Please design the top sheet of a spraying drone's hub. From the hub's centre, eight arms leave at 22.5° and every 45° after it. Each is held by clamps at radii 115 and 215 mm, with M3 bolts 18.5 mm to either side of the arm and a 4 mm dowel on its line. Spacers (M3) stand at radius 200 every 45° from 0°, and at x = ±92. On top go battery posts (M3) at x = ±72, y = 58 and -148; a mast foot at (0, 150) with three M3 on a 23 mm circle, the first toward +y; and two M16 inlets at radius 180, at 225° and 315°. A driver for M5 screws, heads 9.5 mm, must pass at (±125, ±100). A circuit board with its plugs, 158 mm across, is serviced from above. Each arm pushes or pulls with up to 830 N in the sheet's plane. The stowed boom passes 250 mm out at 0° and 180°. Wet, with crop chemicals. 100 a year.

The load lies in the plane, so a flat sheet does the work. I rout it from 2.5 mm phenolic laminate in one set-up, which needs no mould or die.

The outline follows the holes. Each arm gets a lobe 72 mm wide that ends at 232 mm, which leaves about 15 mm of laminate outside the outer bolts. Between the arms the edge draws in to 214 mm. Corners are rounded to 10 mm.

The middle is open to 166 mm, so the board passes and its plugs can be reached along their whole length. That leaves 7 mm between the opening and the two spacer holes at x = ±92. M3 holes are 3.4 mm. Dowel holes are 4.1 mm, close enough for the dowels to carry the arm's push and pull. The driver holes are 11 mm, so the screws pass with their heads, and the inlets get 16.2 mm.

The model, in CadQuery:

```python
"""Upper plate."""

import math
import cadquery as cq

CLEAR = {3: 3.4, 4: 4.5, 5: 5.5}  # ISO 273 clearance holes
PLATE = 2.5
DOWEL_HOLE = 4.1
ARM_COUNT = 8
ARM_ANGLES = [360 / ARM_COUNT * (k + 0.5) for k in range(ARM_COUNT)]
HUB_R, HUB_LOBE, HUB_WAIST_R, HUB_WAIST, HUB_CORNER = 232, 72, 214, 56, 10
HATCH_D, KEY_HOLE, INLET_HOLE = 166, 11, 16.2  # opening over the board and its plugs, way for the tank's screws, battery inlets
LID_SCREW_X = 92
CLAMP_RADII = (115, 215)
CLAMP_BOLTS = 37
SPACER_R = 200
LEG_CLAMP_X = 125
BOSS_Y = 100
PACK_Y = -45
DECK_POSTS = [(x, PACK_Y + y) for x in (-72, 72) for y in (-103, 103)]
INLET_R = 180
INLET_ANGLES = (225, 315)
MAST_Y = 150
FOOT_PCD = 23
X = cq.Vector(1, 0, 0)
Y = cq.Vector(0, 1, 0)
SIDES = (1, -1)


def polar(radius, angle, z=0):
    return cq.Vector(radius * math.cos(math.radians(angle)), radius * math.sin(math.radians(angle)), z)


CLAMP_HOLES = [polar(r, a) + polar(s * CLAMP_BOLTS / 2, a + 90) for a in ARM_ANGLES for r in CLAMP_RADII for s in SIDES]
SPACER_HOLES = [polar(SPACER_R, a - ARM_ANGLES[0]) for a in ARM_ANGLES]
LID_HOLES = [X * (s * LID_SCREW_X) for s in SIDES]  # over two more spacers, which stiffen the hatch's rim
FOOT_HOLES = [polar(FOOT_PCD / 2, 90 + 120 * k) for k in range(3)]
INLET_HOLES = [polar(INLET_R, a) for a in INLET_ANGLES]
DOWEL_HOLES = [polar(r, a) for a in ARM_ANGLES for r in CLAMP_RADII]
TANK_BOSSES = [(s * LEG_CLAMP_X, h * BOSS_Y) for h in SIDES for s in SIDES]


def hub_outline():
    corners = []
    for a in ARM_ANGLES:
        between = a + ARM_ANGLES[0]
        corners += [polar(HUB_R, a) + polar(s * HUB_LOBE / 2, a + 90) for s in (-1, 1)]
        corners += [polar(HUB_WAIST_R, between) + polar(s * HUB_WAIST / 2, between + 90) for s in (-1, 1)]
    return corners


plate = (
    cq.Workplane("XY")
    .polyline(hub_outline())
    .close()
    .extrude(PLATE)
    .edges("|Z")
    .fillet(HUB_CORNER)
    .faces(">Z")
    .workplane(origin=(0, 0, 0))
    .hole(HATCH_D)
    .pushPoints([*CLAMP_HOLES, *SPACER_HOLES, *LID_HOLES, *DECK_POSTS, *[p + Y * MAST_Y for p in FOOT_HOLES]])
    .hole(CLEAR[3])
    .pushPoints(DOWEL_HOLES)
    .hole(DOWEL_HOLE)
    .pushPoints(INLET_HOLES)
    .hole(INLET_HOLE)
    .pushPoints(TANK_BOSSES)
    .hole(KEY_HOLE)
)

result = plate
```
